- Stop a robot joint that has overrun its software limit. It must be replaceable after a crash.
- Datum: the mouth plane of the joint's fixed aluminium socket; heights are toward the moving side.
- Pocket in the socket (6061-T6): a curved slot, 5.6 mm wide, on a 99.7 mm circle, 36° between the centres of its round ends, from 1 to 9 mm high. Two 3.4 mm holes in its floor, 14° either side of the middle, admit M3 screws from below.
- Moving side: a steel tooth sweeps past between 47.5 and 52.5 mm radius. Its tip is at 11 mm, and the body above it at 14.5 mm.
- Fixed walls stand at 46.7 and 53 mm radius.
- Strike: 650 N m at full speed, from either direction.
- 120 a year.

A strike of 650 N m at 49.85 mm radius is a force of 13 kN. The lug that meets it has little room, so the block is milled from 450 HB wear plate, which needs no heat treatment afterwards, then tapped and blackened.

The lug is 7° long, 6.1 mm, and 5.5 mm wide. It reaches 14 mm high, 0.5 mm under the moving body, and overlaps the tooth by 3 mm. With the force 2 mm above its foot, it bends at 13,000 × 2 / (5.5 × 6.1² / 6) = 760 MPa, below the steel's yield of about 1,200. A 0.5 mm radius eases the foot.

The rest fills the pocket and ends 0.5 mm below the passing tooth. Its long curved body passes the blow to the pocket's end: 13,000 / (5.5 × 8) = 295 MPa, under the roughly 380 MPa that 6061-T6 bears in a hole. The two M3 threads only keep the block from tipping.

The part in CadQuery (millimetres):

```python
"""Large stop block. Sunk in the socket, where the dog's tooth passes over it as far as the lug. It can be changed after a crash."""

import math
import cadquery as cq

LIP = 1.5
TOOTH = 7  # degrees that tooth and lug each take up
STOP_GAP, ROOT = 0.5, 0.5  # between the dog and what it passes; radius at the foot of tooth and lug
BLOCK_W = 5.5
BLOCK_FLOOR = 1
BLOCK_SCREW = 3
BLOCK_SCREW_AT = 14

# the large drive
ledge, z_gear, screw = 109, 9, 4
dog_ear, mesh, block_arc = 2, 3, 36
spline_w = 10  # strain wave gear
stator = 85

pilot = stator + 7
rim = pilot / 2 + 0.7
lip = ledge / 2 - LIP
block_pcd = rim + lip
# toward the output
z_inner = z_gear + spline_w
z_outer = z_inner + 1.5
z_dog = z_outer - dog_ear - screw
# the heights of the block's back and the lug's top
top = z_dog - STOP_GAP
back = top - mesh - STOP_GAP


def polar(r, angle):
    return r * math.cos(math.radians(angle)), r * math.sin(math.radians(angle))


def arc_slot(z, pcd, width, angle):
    """A round-ended band along a bolt circle, with its middle on +x."""
    inner, outer = (pcd - width) / 2, (pcd + width) / 2
    return (
        cq.Workplane("XY", origin=(0, 0, z))
        .moveTo(*polar(outer, -angle / 2))
        .threePointArc((outer, 0), polar(outer, angle / 2))
        .tangentArcPoint(polar(inner, angle / 2), relative=False)
        .threePointArc((inner, 0), polar(inner, -angle / 2))
        .tangentArcPoint(polar(outer, -angle / 2), relative=False)
        .close()
    )


def sector(z, inner, outer, angle):
    """A piece of a ring between two radial flanks, with its middle on +x."""
    return (
        cq.Workplane("XY", origin=(0, 0, z))
        .moveTo(*polar(inner, -angle / 2))
        .lineTo(*polar(outer, -angle / 2))
        .threePointArc((outer, 0), polar(outer, angle / 2))
        .lineTo(*polar(inner, angle / 2))
        .threePointArc((inner, 0), polar(inner, -angle / 2))
        .close()
    )


lug = sector(back, (block_pcd - BLOCK_W) / 2, (block_pcd + BLOCK_W) / 2, TOOTH).extrude(top - back)
block = (
    arc_slot(BLOCK_FLOOR, block_pcd, BLOCK_W, block_arc)
    .pushPoints([polar(block_pcd / 2, side * BLOCK_SCREW_AT) for side in (-1, 1)])
    .circle(BLOCK_SCREW / 2)
    .extrude(back - BLOCK_FLOOR)
    .union(lug)
)

# The two edges at the foot of the lug.
result = block.edges("%LINE and (not |Z)").edges("<Z").fillet(ROOT)
```
